Datum: the steering axis, x ahead, y to the side; z from the floor.

- Supports the fixed half of a rolling loop of motor leads above a steered drive.
- Six leads of 7 mm stand in one band, from z = 564.5 to 606.5. They run along a wall at y = 172, turn back in a U and wrap a drum of 60 mm radius.
- As the wheel steers ±90°, the U's rear end comes back as far as x = −86.
- A turning platter of 90 mm radius carries the inner half, its top at z = 564.
- A clamp holds the band to the wall at x = 93: two M5 screws, 29 mm above and below z = 585.5.
- Above: a steel battery tray, underside at z = 640, to hang from.
- The leads must not chafe.
- One a truck, 100 a year.

Floor and wall are one 4 mm sheet, laser cut and folded once, so the leads meet no seam in the corner. S235 can be welded to the battery tray, and 4 mm holds the clamp's M5 threads without nuts.

The floor's top is at z = 564, level with the platter, so the band slides across without a step. An arc of 93 mm radius leaves 3 mm round the platter. The floor starts at x = −91, behind the U's rearmost position. The wall rises to z = 640, where it is welded.

The clamp sits on a tab 24 mm wide, ahead of the floor. The tab reaches down to z = 548.5, below the floor, because the lower screw is at 556.5. A relief beside the tab separates it from the fold.

Edges that the leads cross have a radius of 1 mm on the leads' side: the arc round the platter, the floor's front, and the outline of relief and tab. The laser leaves them square, and tumbling alone would take off only a few tenths of a millimetre, so the leads could chafe. They are filed on the flat blank, before it is folded; both corners of the relief have a radius of 2 mm, which a round file can follow. The leads cross the platter's rim too, and its designer is asked for the same 1 mm.

The tray is only 196 mm long, and is tumbled before it is welded and painted. The model leaves the slight rounding of its other edges undrawn.

The model, in build123d:

```python
"""Lead tray. It hangs under the battery tray, its floor level with the platter.
Here x = 0 lies 265 mm behind the steering axis; y and z are the brief's."""

from build123d import *

AHEAD = (1, 0, 0)
STEER_X = 265
BRAKE_TOP = 500
TRAY_T = 4
TRAY_Z = 640
MOTOR_LEADS, LEAD_D = ("brake", "speed", "encoder", "u", "v", "w"), 7  # from the lowest
PILLAR_L = 60
PLATTER_R = 90
PLATTER_GAP = 3
PLATTER_TOP = BRAKE_TOP + PILLAR_L + TRAY_T
DRUM_R = 60
LEAD_WALL_Y, LEAD_TRAY_XS, WALL_CLAMP_X = 172, (174, 340), 358
LEAD_ZS = [PLATTER_TOP + TRAY_T + k * LEAD_D for k in range(len(MOTOR_LEADS))]
CLAMP_L = 74
CLAMP_TAB = 24
CLAMP_BOLTS = [(-29, 0), (29, 0)]
CLAMP_Z = (LEAD_ZS[0] + LEAD_ZS[-1]) / 2
LEAD_EDGE_R = 1  # on the edges that the leads cross, on their side of the sheet


def outline(*corners):
    """A polygon of (x, y) corners; (x, y, r) is a rounded one."""
    with BuildSketch() as sketch:
        Polygon(*[c[:2] for c in corners], align=None)
        for x, y, radius in (c for c in corners if len(c) == 3):
            fillet(sketch.vertices().sort_by_distance((x, y, 0))[0], radius)
    return sketch.sketch


def inset(points, distance):
    """The line of points, moved to its left."""
    normals = [Vector(a[1] - b[1], b[0] - a[0]).normalized() for a, b in zip(points, points[1:])]
    pairs = zip([normals[0], *normals], [*normals, normals[-1]])
    return [tuple(Vector(p) + (m + n) * (distance / (1 + m.dot(n))))[:2] for p, (m, n) in zip(points, pairs)]


def folded(points, thickness, radius):
    """Section of a folded sheet: its outer face runs through points and turns left; radius is inside."""
    radii = radius if isinstance(radius, (list, tuple)) else [radius] * (len(points) - 2)
    inner = inset(points, thickness)
    with BuildSketch() as sketch:
        with BuildLine():
            FilletPolyline(points, radius=[r + thickness for r in radii])
            FilletPolyline(inner, radius=radii)
            Line(points[0], inner[0])
            Line(points[-1], inner[-1])
        make_face()
    return sketch.sketch


(back, front), outside, under = LEAD_TRAY_XS, LEAD_WALL_Y + TRAY_T, PLATTER_TOP - TRAY_T
left, right, foot, relief = WALL_CLAMP_X - CLAMP_TAB / 2, WALL_CLAMP_X + CLAMP_TAB / 2, CLAMP_Z - CLAMP_L / 2, PLATTER_TOP + 3 * TRAY_T
with BuildPart() as tray:
    section = folded([(DRUM_R + 4, under), (outside, under), (outside, TRAY_Z)], TRAY_T, TRAY_T)
    extrude(Plane.YZ.offset(back) * section, front - back, dir=AHEAD)
    with BuildSketch(Plane.XZ.offset(-outside)):  # tab for the clamp
        add(outline((front, TRAY_Z), (front, relief), (left, relief, 2), (left, foot, 4), (right, foot, 4), (right, TRAY_Z)))
        with Locations([(WALL_CLAMP_X, CLAMP_Z + rise) for rise, _ in CLAMP_BOLTS]):
            Circle(5 / 2, mode=Mode.SUBTRACT)
    extrude(amount=TRAY_T)
    with Locations((STEER_X, 0, PLATTER_TOP)):
        Hole(PLATTER_R + PLATTER_GAP)
    fillet(tray.edges().sort_by_distance((front, outside - TRAY_T / 2, relief))[0], 2)  # the relief's corner at the wall
    # The arc round the platter; and the tab's front edge, whose rounding runs on round tab and relief to the floor's front
    crossed = [(STEER_X, PLATTER_R + PLATTER_GAP, PLATTER_TOP), (right, LEAD_WALL_Y, CLAMP_Z)]
    fillet([tray.edges().sort_by_distance(spot)[0] for spot in crossed], LEAD_EDGE_R)

result = tray.part
```
